- Holds and cools the upper end of a print head's heat break. One piece must suit a left and a right head, which are mirrored.
- Datum: the feeder motor's axis at the mounting face; seen from the front, X to the right, Y to the rear, Z up. Places are for the left head.
- Motor screws, M3: X ±15.5, Z −15.5.
- Filament axis: X 6.3, Y −8. Heat break: shank 5.96, from Z −52.4 to −32, adjustable by ±1.5 and locked with a key from +X at Z −48.5. A 4 mm tube rises from it.
- Spring, 6 diameter, 14 N: foot at X −9.3, Y −4, Z −12.
- Cover walls 44 apart, fixed by M3 at Z −21: +X at Y −4, −X at Y −12.
- Fan, 25 square, on the −X side: centre Z −38.5; its screws end at X −9.
- Feed wheel down to Z −5.5; hot block up to Z −52.
- Heat: 4.8 W. 1,600 a year.

One block of 6061-T6 conducts the heat and carries the loads. Its upper bar, 44 × 16 × 15, takes the two motor screws, the spring's seat and the cover's threads. Below it a stem, 22.8 × 16, holds the heat break in a 6 mm bore, with 3.5 of depth to spare above the shank for adjustment. An M3 set screw locks it.

Seven slits, 1.5 wide at 2.75 pitch, cut the stem into fins round a 9 mm core. Their faces add up to about 4,200 mm². At 50 W/m²K, 4.8 W warms them 4.8 / (50 × 0.0042) = 23 K above the air, which a test must confirm. The fins reach to 0.5 from the fan's screws.

Turned half round, the same piece fits the other head. That is why it has a spring seat on both sides of the filament's plane, and side threads offset by 4 in opposite directions. It is sawn from flat bar, milled and anodised.

CAD program (CadQuery, mm):

```python
"""Heat sink. The bar takes the motor's lower screws and the spring; the finned stem holds the heat break, in heat-conducting paste. Y = 0 is the nozzle's plane, 8 in front of the mounting face, and Z = 0 lies 48 below the motor's axis."""

import cadquery as cq

X, Z = cq.Vector(1, 0, 0), cq.Vector(0, 0, 1)
SIDES = (-1, 1)  # left, right
CLEAR = {2: 2.6, 2.5: 2.9, 3: 3.4, 4: 4.5, 5: 5.5, 8: 8.5}  # clearance holes
MOTOR_HOLES = 31
FEED_Z = 48
NOZZLE_X = 6.3
NOZZLE_Y = -56
LEVER_Y = -52
SPRING_X = -9.3
SPRING_D = 6
SINK_W, SINK_T, SINK_LOW, SINK_BAR, SINK_TOP, SINK_SET, SINK_SCREW_Z = 44, 16, -3.5, 23, 38, -0.5, 27
FIN_FIRST, FIN_GAP, FIN_PITCH, FINS, FIN_CORE, FIN_TIP = 3.5, 1.5, 2.75, 7, 9, -8.5  # the fins end 0.5 from the fan's screws
SINK_BORE = 23
TUBE_WAY = 4.2


def blind(d, start, way, depth):
    """A drilled hole that ends in the drill's point."""
    start = cq.Vector(*start)
    point = cq.Solid.makeCone(d / 2, 0, 0.3 * d, start + way * depth, way)
    return cq.Workplane(obj=cq.Solid.makeCylinder(d / 2, depth, start, way)).union(cq.Workplane(obj=point))


def tap_drill(d):
    return d - {2: 0.4, 3: 0.5, 4: 0.7, 5: 0.8, 6: 1, 8: 1.2}[d]


SHROUD_SCREW, SHROUD_TAP = 4, 6.5  # each side screw stands this far off the nozzle's plane, in a thread this deep

half, seat = SINK_T / 2, LEVER_Y - NOZZLE_Y
stem_end = NOZZLE_X + half

bar = (
    cq.Workplane("XY", origin=(0, 0, SINK_BAR))
    .rect(SINK_W, SINK_T)
    .extrude(SINK_TOP - SINK_BAR)
)
stem = (
    cq.Workplane("XY", origin=((FIN_TIP + stem_end) / 2, 0, SINK_LOW))
    .rect(stem_end - FIN_TIP, SINK_T)
    .extrude(SINK_BAR - SINK_LOW)
)
sink = bar.union(stem)

for k in range(FINS):
    gap = (
        cq.Workplane("XY", origin=(NOZZLE_X, 0, FIN_FIRST + k * FIN_PITCH))
        .circle(SINK_W / 2)
        .circle(FIN_CORE / 2)
        .extrude(FIN_GAP)
    )
    sink = sink.cut(gap)

tube_way = (
    cq.Workplane("XY", origin=(NOZZLE_X, 0, SINK_LOW))
    .circle(TUBE_WAY / 2)
    .extrude(SINK_TOP - SINK_LOW)
)
set_screw = cq.Workplane("YZ", origin=(NOZZLE_X, 0, SINK_SET)).circle(3 / 2).extrude(half)
motor_screws = (
    cq.Workplane("XZ", origin=(0, 0, FEED_Z - MOTOR_HOLES / 2))
    .pushPoints([(side * MOTOR_HOLES / 2, 0) for side in SIDES])
    .circle(CLEAR[3] / 2)
    .extrude(half, both=True)
)
spring_seats = (
    cq.Workplane("XY", origin=(0, 0, SINK_TOP))
    .pushPoints([(SPRING_X, side * seat) for side in SIDES])
    .circle((SPRING_D + 0.2) / 2)
    .extrude(-2)
)
sink = (
    sink.cut(tube_way)
    .cut(blind(6, (NOZZLE_X, 0, SINK_LOW), Z, SINK_BORE))
    .cut(set_screw)
    .cut(motor_screws)
    .cut(spring_seats)
)

for side in SIDES:
    start = (side * SINK_W / 2, side * SHROUD_SCREW, SINK_SCREW_Z)
    thread = cq.Workplane("YZ", origin=start).circle(3 / 2).extrude(-side * SHROUD_TAP)
    sink = sink.cut(thread).cut(blind(tap_drill(3), start, X * -side, SHROUD_TAP + 2))

result = sink
```
